The back end of our servo motor needs a bracket that closes the housing, lets the rear bearing float, and carries the encoder and its cover. Zero is the joint with the housing; positive is rearward; angles are seen from behind.

- Housing: bore 122, end face 130 square with lands 84 wide, four M6 threads on a 135 circle from 31.4°.
- Bearing: 47 x 14, front at -11, with 2.5 behind it for a wave spring of 130 N.
- Encoder ring: inside 48.15, seated at 7.5, three M3 screws on a 57 circle at 30°, 150° and 270°.
- Cover: inside 77.5, joint at 5, four M4 screws on a 96 circle from 45°, and a tower 40 wide reaching 62 above the axis.
- A 16 hub turns through the middle.

Soldered wire ends reach -7.2 between radii 35 and 57, and three leads reach -5 near 90°. The bearing load is about 180 N. The outside sees coolant. Make 10,000 a year.

One piece has to centre bearing, encoder and cover on the housing bore, so I cast it in A380 and turn those registers from both sides.

The bearing pocket is 47.02 across and 16.5 deep: 14 for the bearing and 2.5 for the spring, which pushes on a floor 4 thick. The small play lets the outer ring slide as the housing warms. A 20 bore clears the turning hub by 2 a side.

The web between hub and spigot is dished to about 4 and braced by six ribs. The rim under the M6 heads is also 4. Behind, the face steps from the cover seat at 5 to the encoder seat at 7.5 and a 48 pilot.

The cover screws lie outside the cover wall, where a through hole would let coolant into the motor, so their threads are blind in bosses. The bosses end at -5.5, 1.7 clear of the wire ends. The spigot has an O-ring groove.

The model, in build123d:

```python
"""Rear bracket."""

from math import cos, radians, sin, tan
from build123d import *

PITCH = {3: 0.5, 4: 0.7, 6: 1.0, 8: 1.25}
CLEARANCE = {3: 3.4, 4: 4.5, 6: 6.6}
DRILL_POINT = 140
LEAD_IN, EDGE_BREAK = 0.5, 0.3
CAST_STOCK, CAST_WALL, CAST_FILLET = 0.6, 4, 1
OUTER_DRAFT, INNER_DRAFT = 1.5, 3
SPIGOT_PLAY = 0.03
FRAME, LAND = 130, 84
NOTCH_RADIUS, LAND_EDGE = 10, 1
TIE_CIRCLE = 135
TIE_ANGLE = 31.4
TIE_THREAD = 6
SPIGOT_LENGTH, SPIGOT_WALL = 5, 3.5
GLAND_DEPTH = 1.15
GLAND_WIDTH = 2
GLAND_START = 2
REAR_BEARING = (20, 47, 14, 7.9, 8)  # 6204
REAR_BEARING_AT = 139
BEARING_PLAY = 0.01
SPRING_ROOM = 2.5
HOUSING_END = 150
HOUSING_BORE = 122
BRACKET_THICK, BRACKET_EDGE = 4, 1
COVER_SEAT, COVER_PILOT_D, ENCODER_SEAT, ENCODER_PILOT_D, BRACKET_TOP, BRACKET_BORE = 5, 77, 7.5, 48, 9.5, 20
BRACKET_HUB_END = REAR_BEARING_AT - HOUSING_END
BRACKET_POCKET = BRACKET_HUB_END + REAR_BEARING[2] + SPRING_ROOM
BRACKET_BOSS, BRACKET_BOSS_END, BRACKET_RIB, BRACKET_RIB_END = 8.5, -5.5, 3, -3
COVER_D = 84
COVER_CIRCLE = 96
COVER_EAR = 14
COVER_THREAD = 4
COVER_DEPTH = 6.8
TOWER_WIDTH = 40
TOWER_TOP = 62
ENCODER_CIRCLE = 57
ENCODER_THREAD = 3
ENCODER_DEPTH = 8.5
ENCODER_ANGLES = (30, 150, 270)


def slope(degrees):
    return tan(radians(degrees))


def polar(r, degrees):
    return r * cos(radians(degrees)), r * sin(radians(degrees))


TIES = [polar(TIE_CIRCLE / 2, TIE_ANGLE + 90 * k) for k in range(4)]
COVER_SCREWS = [polar(COVER_CIRCLE / 2, 45 + 90 * k) for k in range(4)]
ENCODER_SCREWS = [polar(ENCODER_CIRCLE / 2, a) for a in ENCODER_ANGLES]


def outline(points, plane=Plane.XY):
    """A sketch through corners (u, v), or (u, v, radius) where the corner is rounded."""
    with BuildSketch() as sketch:
        Polygon(*[p[:2] for p in points], align=None)
        for u, v, radius in (p for p in points if len(p) == 3):
            fillet(sketch.vertices().sort_by_distance((u, v, 0))[0], radius)
    return plane * sketch.sketch


def section(points):
    """The half section (r, z) of a round shape."""
    return outline(points, Plane.XZ)


def drill_depth(thread, depth):
    """The full diameter of a tap drill runs two pitches past the thread."""
    return depth + 2 * PITCH[thread]


def tapped_profile(thread, depth):
    """A blind tapped hole with a chamfered mouth, (r, depth)."""
    core, deep = (thread - PITCH[thread]) / 2, drill_depth(thread, depth)
    mouth = thread / 16
    return [(thread / 2 + mouth, 0), (thread / 2, mouth), (thread / 2, depth), (core, depth), (core, deep), (0, deep + core / slope(DRILL_POINT / 2))]


def tapped_hole(thread, depth):
    with BuildPart() as hole:
        revolve(section([(0, 0)] + [(r, -z) for r, z in tapped_profile(thread, depth)]), Axis.Z)
    return hole.part


def land_outline(plane):
    """The square with notched corners that housing and rear bracket share."""
    with BuildSketch() as sketch:
        Rectangle(FRAME, LAND)
        Rectangle(LAND, FRAME)
        fillet(sketch.vertices().filter_by(lambda v: max(abs(v.X), abs(v.Y)) > LAND / 2 + 1), LAND_EDGE)
        fillet(sketch.vertices().filter_by(lambda v: max(abs(v.X), abs(v.Y)) < LAND / 2 + 0.1), NOTCH_RADIUS)
    return plane * sketch.sketch


def spigot_profile(bore, face, way):
    """A spigot with its O-ring groove, from the joint face to its end."""
    r, floor = (bore - SPIGOT_PLAY) / 2, bore / 2 - GLAND_DEPTH
    steps = [(r, 0), (r, GLAND_START), (floor, GLAND_START), (floor, GLAND_START + GLAND_WIDTH), (r, GLAND_START + GLAND_WIDTH),
             (r, SPIGOT_LENGTH - EDGE_BREAK), (r - EDGE_BREAK, SPIGOT_LENGTH)]
    return [(x, face + way * z) for x, z in steps]


def radial_rib(r0, r1, root, top, thick, angle):
    """A drafted rib along a radius, thick at its top."""
    flare = abs(top - root) * slope(INNER_DRAFT)
    plane = Plane.YZ.offset(r0).rotated((0, 0, angle))
    plane.origin = (*polar(r0, angle), 0)
    with BuildPart() as rib:
        extrude(outline([(-thick / 2 - flare, root), (thick / 2 + flare, root), (thick / 2, top, 1), (-thick / 2, top, 1)], plane), amount=r1 - r0, dir=plane.z_dir)
    return rib.part


REAR_BORE_R = (REAR_BEARING[1] + 2 * BEARING_PLAY) / 2
BRACKET_SPIGOT = spigot_profile(HOUSING_BORE, 0, -1)
BRACKET_BEARING_BORE = [(REAR_BORE_R + LEAD_IN, BRACKET_HUB_END), (REAR_BORE_R, BRACKET_HUB_END + LEAD_IN), (REAR_BORE_R, BRACKET_POCKET),
                        (BRACKET_BORE / 2, BRACKET_POCKET), (BRACKET_BORE / 2, BRACKET_TOP)]
BRACKET_BACK = [(BRACKET_BORE / 2, BRACKET_TOP), (ENCODER_PILOT_D / 2 - LEAD_IN, BRACKET_TOP), (ENCODER_PILOT_D / 2, BRACKET_TOP - LEAD_IN), (ENCODER_PILOT_D / 2, ENCODER_SEAT),
                (COVER_PILOT_D / 2 - LEAD_IN, ENCODER_SEAT), (COVER_PILOT_D / 2, ENCODER_SEAT - LEAD_IN), (COVER_PILOT_D / 2, COVER_SEAT)]


def cover_outline(plane, top, ears=True):
    """The round cover with its tower, and the four screw ears."""
    with BuildSketch() as sketch:
        Circle(COVER_D / 2)
        with Locations((0, top / 2)):
            RectangleRounded(TOWER_WIDTH, top, 2)
        fillet(sketch.vertices().filter_by(lambda v: 0 < v.Y < COVER_D / 2), 3)
        if ears:
            for k in range(4):
                SlotCenterToCenter(COVER_CIRCLE, COVER_EAR, rotation=45 + 90 * k)
    return plane * sketch.sketch


def rear_bracket_casting():
    s, f = CAST_STOCK, CAST_FILLET
    spigot_end, hub_end = -SPIGOT_LENGTH - s, BRACKET_HUB_END - s
    spigot_inside, hub_r, dish = HOUSING_BORE / 2 - SPIGOT_WALL, REAR_BORE_R + CAST_WALL, ENCODER_SEAT - CAST_WALL
    with BuildPart() as bracket:
        extrude(land_outline(Plane.XY.offset(-s)), amount=BRACKET_THICK + s, taper=OUTER_DRAFT + 1)
        chamfer(bracket.edges().group_by(Axis.Z)[-1], BRACKET_EDGE / 2)
        # Seats for the cover and the encoder
        extrude(cover_outline(Plane.XY.offset(BRACKET_THICK), TOWER_TOP + 1), amount=COVER_SEAT + s - BRACKET_THICK, taper=INNER_DRAFT + 2)
        revolve(section([(0, COVER_SEAT), (COVER_PILOT_D / 2 + s + 0.1, COVER_SEAT), (COVER_PILOT_D / 2 + s - 0.1, ENCODER_SEAT + s),
                         (ENCODER_PILOT_D / 2 + s + 0.1, ENCODER_SEAT + s), (ENCODER_PILOT_D / 2 + s - 0.1, BRACKET_TOP + s), (0, BRACKET_TOP + s)]), Axis.Z)
        # Spigot and bearing hub, with the dished web between them
        revolve(section([(0, -s), (HOUSING_BORE / 2 + s + 0.1, -s), (HOUSING_BORE / 2 + s - 0.1, spigot_end), (hub_r + 0.4, spigot_end), (hub_r, hub_end), (0, hub_end)]), Axis.Z)
        revolve(section([(hub_r - 0.05, hub_end - 1), (hub_r + 0.8, dish, 2 * f), (COVER_PILOT_D / 2 - CAST_WALL, dish, f), (COVER_PILOT_D / 2 - 1, 0, f),
                         (spigot_inside - 0.5, 0, f), (spigot_inside + 0.6, hub_end - 1)]), Axis.Z, mode=Mode.SUBTRACT)
        # Bosses for the blind screw holes, and six ribs
        for places in (COVER_SCREWS, ENCODER_SCREWS):
            with BuildSketch(Plane.XY.offset(dish + 0.2)):
                with Locations(*places):
                    Circle(BRACKET_BOSS / 2)
            extrude(amount=BRACKET_BOSS_END - dish - 0.2, taper=INNER_DRAFT)
        for k in range(6):
            add(radial_rib(hub_r - 1, spigot_inside + 1, dish + 0.1, BRACKET_RIB_END, BRACKET_RIB, 60 * k))
        # Cored bearing pocket
        revolve(section([(0, hub_end), (REAR_BORE_R - s + 0.3, hub_end), (REAR_BORE_R - s - 0.4, BRACKET_POCKET - s, f), (BRACKET_BORE / 2 - s, BRACKET_POCKET - s),
                         (BRACKET_BORE / 2 - s - 0.4, BRACKET_TOP + s), (0, BRACKET_TOP + s)]), Axis.Z, mode=Mode.SUBTRACT)
    return bracket.part


far, spigot_inside = FRAME, HOUSING_BORE / 2 - SPIGOT_WALL - 2
with BuildPart() as bracket:
    add(rear_bracket_casting())
    revolve(section([(far, -far), (far, 0), *BRACKET_SPIGOT, (spigot_inside, -SPIGOT_LENGTH), (spigot_inside, BRACKET_HUB_END), *BRACKET_BEARING_BORE,
                     (0, BRACKET_TOP), (0, -far)]), Axis.Z, mode=Mode.SUBTRACT)
    revolve(section([(0, BRACKET_TOP), *BRACKET_BACK[1:], (far, COVER_SEAT), (far, far), (0, far)]), Axis.Z, mode=Mode.SUBTRACT)
    with Locations(*TIES):
        Hole(CLEARANCE[TIE_THREAD] / 2)
    with Locations(*[(x, y, COVER_SEAT) for x, y in COVER_SCREWS]):
        add(tapped_hole(COVER_THREAD, COVER_DEPTH), mode=Mode.SUBTRACT)
    with Locations(*[(x, y, ENCODER_SEAT) for x, y in ENCODER_SCREWS]):
        add(tapped_hole(ENCODER_THREAD, ENCODER_DEPTH), mode=Mode.SUBTRACT)

result = bracket.part
```
